Coolant runs down the turning drum of a robot's shoulder and must be led on to a sloping sheet roof behind it. Design the seal between them.

The roof lies on a 17 mm wide cross bar between two cheeks, 132 mm apart. Take x = 0 at the bar's edge next to the drum, with x toward the drum along the roof. The gap between bar and roof is 1.7 mm. Three M3 screws pass through the roof into threads in the bar at x = -8.5, at the middle and 50 mm to either side. The drum is 128 mm wide, which leaves 2 mm to each cheek; what drips through these gaps leaves by drains in the floor below. The drum is cast with draft, and its surface is not machined: it lies at x = 8.8 in the middle and 10.2 at the ends. It turns both ways, its surface at up to 0.22 m/s. Oil, water and grit are present. We build 400 arms a year, with one seal each.

The drum's surface is a plain curve and moves slowly, so a flat lip does the job and no moulded profile is needed. NBR stands the oil, and die-cutting from 2 mm sheet suits a flat piece at 400 a year.

In the 1.7 mm gap the sheet is squeezed by 0.3 mm, or 15%, so the clamped part seals as well. It covers the whole 17 mm of the bar and fills the 132 mm between the cheeks.

The free edge follows the drum's draft: it reaches x = 9.7 in the middle and 11.3 at the ends. So, at the drawn sizes, it presses on the drum by 0.9 to 1.1 mm along the drum's 128 mm. Water that runs into the 2 mm gap at either end of the drum passes the seal and is left to the drains. A straight edge set for the middle would miss the ends by 0.5 mm.

The lip is this long because the drum is left as cast. A casting of this size can be 0.5 mm small on the radius, and a lip 0.5 mm shorter, which presses by only 0.4 mm in the middle, would then stand 0.1 mm clear there. This one still presses by 0.1 mm on a small drum with the rubber cut 0.3 mm short. On a large drum the free lip bends further.

Three 3.4 mm holes pass the roof's screws.

The part in CadQuery (millimetres):

```python
"""Drum seal. A rubber lip, clamped between roof and cross bar, that wipes the drum and leads the water on to the roof. Its edge follows the drum's draft."""

import cadquery as cq

CHEEK_T = 10
CLEAR = {2.5: 2.9, 3: 3.4, 4: 4.5, 5: 5.5, 6: 6.6, 8: 9}
RIGHT_CHEEK = -76
CROSS_BAR = (17, 10)
DRUM_SEAL_T = 2
ROOF_SCREWS = [(-CROSS_BAR[0] / 2, y) for y in (-50, 0, 50)]

WELL_HALF, LIP_MIDDLE, LIP_ENDS = -RIGHT_CHEEK - CHEEK_T, 9.7, 11.3  # the lip still reaches a drum cast 0.5 small
DRUM_SEAL = [(-CROSS_BAR[0], -WELL_HALF), (LIP_ENDS, -WELL_HALF), (LIP_MIDDLE, 0), (LIP_ENDS, WELL_HALF), (-CROSS_BAR[0], WELL_HALF)]

result = (
    cq.Workplane("XY")
    .polyline(DRUM_SEAL)
    .close()
    .pushPoints(ROOF_SCREWS)
    .circle(CLEAR[3] / 2)
    .extrude(DRUM_SEAL_T)
)
```
